A stirring rotor in a culture flask turns on this fixed shaft, which hangs from the flask's cap. From the shaft's top, a split ring of 6 mm bore and round 2.6 mm section grips it at 7.3 mm. The cap and a 41 mm long nut guide it in 8.2 mm bores, and the nut has to slide on from the top. The rotor has an 8.3 mm running bore and rests on the shaft 183 mm down, on a shoulder that starts at 10.4 mm diameter inside a pocket 15.5 mm wide and 8 mm deep. The rotor should be able to lift 2 mm there.

Rotor and magnet pull with about 5 N at up to 150 rpm. The bearing runs without grease, may be splashed with culture medium, and is steamed at 121 °C.

No grease and no metal in the medium point to a glass journal: smooth, inert and unharmed by steam. Drawn borosilicate rod of 8 mm has the finish already, so it isn't ground. The length is 189 mm.

The lower end is upset in the flame to a foot 14.5 mm across and 6 mm high, which leaves the 2 mm of lift in the pocket. Its fire-polished upper face gives the rotor 54 mm² to rest on: 5 N / 54 mm² = 0.1 MPa. A 1 mm radius at the foot's root avoids a sharp notch in the glass and stays inside the rotor's 10.4 mm relief.

At the top nothing may stand proud, or the nut wouldn't slide on. So the ring gets a round groove with a 6 mm root, necked in the flame. Its 28 mm² carries the 5 N at 0.2 MPa. The shaft is annealed last.

CAD program (build123d, mm):

```python
"""Shaft. z = 0 is the foot's lower face; the shaft's top, from which the ring and the rotor are placed, is at z = SHAFT_L."""

from build123d import *

SHAFT_D, SHAFT_L = 8, 189  # drawn rod, within 0.1
FOOT_D, FOOT_H, FOOT_ROOT, HEAD_H = 14.5, 6, 1, 7.3  # foot, and shaft end to groove
SPLIT_BORE = 6
SPLIT_CORD = 2.6
SPLIT_R = (SPLIT_BORE + SPLIT_CORD) / 2
SHAFT_OUTSIDE = [(0, 0), (FOOT_D / 2, 0, 1.5), (FOOT_D / 2, FOOT_H, 0.6), (SHAFT_D / 2, FOOT_H, FOOT_ROOT), (SHAFT_D / 2, SHAFT_L, 1.5), (0, SHAFT_L)]


def outline(points):
    """A sketch through the corners (u, v), or (u, v, radius) where one is rounded."""
    with BuildSketch() as sketch:
        Polygon(*[point[:2] for point in points], align=None)
        for u, v, *radius in points:
            if radius:
                fillet(sketch.vertices().sort_by_distance((u, v, 0))[0], radius[0])
    return sketch.sketch


def turned(points, solid=False):
    """The profile (r, z) revolved about Z; solid closes it to the axis."""
    ends = [(0, end[1]) for end in (points[-1], points[0]) if solid and end[0]]
    with BuildPart() as body:
        with BuildSketch(Plane.XZ):
            add(outline(points + ends))
        revolve(axis=Axis.Z)
    return body.part


with BuildPart() as shaft:
    add(turned(SHAFT_OUTSIDE))
    with Locations((0, 0, SHAFT_L - HEAD_H)):
        Torus(SPLIT_R, SPLIT_CORD / 2, mode=Mode.SUBTRACT)

result = shaft.part
```
